- Parts the upper of two layers of steel strap and leaves the lower one whole.
- Strap: up to 19 mm wide, 0.38 to 0.64 mm thick.
- It rides on a slide. Datum: a downward-facing shelf on that slide, 3.2 mm deep and 26.9 mm wide, with a flat wall behind it.
- At the end of the stroke the shelf stands 10.05 mm above a steel anvil. The user can shift this by 0.3 mm either way to suit the strap. The edge must never touch the anvil.
- A Ø2 pin stands 3 mm out of the flat wall, 2.7 mm below the shelf, on the strap's centre line.
- A fixed wall passes 3.25 mm in front of the flat wall.
- Design for the whole 13 kN of the joining stroke, straight down.
- A fitter must be able to change it with ordinary hand tools. 2,000 a year, and spares.

The edge should stop about one layer above the anvil and clear it at the deepest setting. With the back against the shelf, a height of 9.45 mm leaves 0.60 mm at the middle setting and 0.30 to 0.90 mm over the range, which takes in one layer of every strap; the thinnest needs the slide set 0.22 mm deeper than the middle. On an empty stroke the blade hangs 0.2 mm lower on its pin, and this sets the height. Hanging, it clears the anvil at the deepest setting by 9.75 - 9.45 - 0.2 = 0.10 mm. A 9.65 mm blade would clear it by 0.10 mm when seated, but hanging it would be 0.10 mm too long and touch the anvil.

The blade is a 23 x 3 mm plate, 2 mm wider than the widest strap at each side. I bevel it equally from both faces, 30 degrees each, so that cutting gives no side thrust on the slide.

Its back bears on the shelf and takes the force: 13,000/(23 x 3) = 188 MPa at most. The pin therefore only has to lift it, and a 2.4 mm hole round the 2 mm pin keeps it out of the load path. The fixed wall in front, 0.25 mm away, stops the blade from coming off the pin, so it needs no screw.

It is cut from tool steel O1, hardened to 58 to 60 HRC, and its edge is ground.

The model, in CadQuery:

```python
"""Cutter, lying flat. Its edge is at y = 0 and its back, which meets the shelf, at y = CUTTER_H; the face at z = CUTTER_T lies on the flat wall.
CUTTER_TOP and CUTTER_PIN_Z are the heights of the shelf and the pin in the tool, with the slide up."""

import math
import cadquery as cq

CUTTER_T, CUTTER_W, CUTTER_H, CUTTER_TOP, CUTTER_PIN_Z, CUTTER_BEVEL = 3, 23, 9.45, 27, 24.3, 30
CUTTER_EYE = 2.4  # the blade hangs 0.2 low on its pin; CUTTER_H keeps the edge off the anvil even so
CUTTER_HOLE = (0, CUTTER_H - CUTTER_TOP + CUTTER_PIN_Z, CUTTER_T)

# bevelled on both sides, so that the cut gives no side thrust. Its back bears on the slide's shelf; the pin only lifts it, and the fixed wall in front keeps it on
bevel = CUTTER_T / 2 / math.tan(math.radians(CUTTER_BEVEL))
cutter = (
    cq.Workplane("YZ")
    .polyline([(0, CUTTER_T / 2), (bevel, 0), (CUTTER_H, 0), (CUTTER_H, CUTTER_T), (bevel, CUTTER_T)])
    .close()
    .extrude(CUTTER_W / 2, both=True)
    .copyWorkplane(cq.Workplane("XY", origin=CUTTER_HOLE))
    .hole(CUTTER_EYE)
)

result = cutter
```
